A hanging mobile has eighteen hanging points on its arms, and one small piece should serve them all.

- Sits on a 4 mm round steel rod, either on its back or on its end face, which has a 2.4 mm flat.
- Receives a hook of 1.5 mm wire at most places, and at one place an eye of 2.7 mm wire. Both must rock freely.
- At five places a 3.2 mm chain bead sits astride it instead, in a saddle 1.6 mm wide and 0.5 mm deep, and is fixed there.
- Takes 39 N pulling straight away from the rod, or 24 N at up to 70° to that, along the rod.
- Outdoors under a roof.
- 90,000 a year, so every second of handling counts.

The bead's saddle settles the wire: 1.5 mm leaves 0.1 mm for braze. It is S355, like the rod it joins.

A plain circle of 4 mm centre-line radius is 6.5 mm inside, which leaves 3.8 mm beside the thickest wire that passes through. Pulled across its diameter, a closed ring bends most under the load: 0.318 × 39 × 4 / 0.331 = 150 MPa, well below 355 MPa. The slanting pull twists the wire beside the rod, and most where it comes through a fixed bead. The chain leaves the bead's far side, 8 + 0.75 + 3.2 - 0.5 = 11.45 mm from the wire at the rod: 24 × sin 70° × 11.45 / 2 / 0.663 = 195 MPa of shear, against about 205 MPa at yield. That leaves little in hand at the wire's skin, though a round wire takes a third more twist before it yields right through.

At 90,000 a year the shape should be one move, so the wire is closed round a mandrel on a wire former. It stops 2° short of a full turn, a gap of about 0.14 mm. That gap is set against the rod, where the braze fills it and makes the ring whole. With no front or back, it can go into the fixture either way round.

The model, in CadQuery:

```python
"""Ring."""

import cadquery as cq

WIRE = 1.5
RING_R = 4
RING_BUTT = 2  # degrees left open where a ring closes inside its braze
diameter = WIRE
radius = RING_R
angle = 360 - RING_BUTT

rod = (
    cq.Workplane("XY")
    .moveTo(radius, 0)
    .circle(diameter / 2)
    .revolve(angle, (0, 0, 0), (0, 1, 0))
    .rotate((0, 0, 0), (0, 1, 0), -angle / 2 - 90)
)

result = rod
```
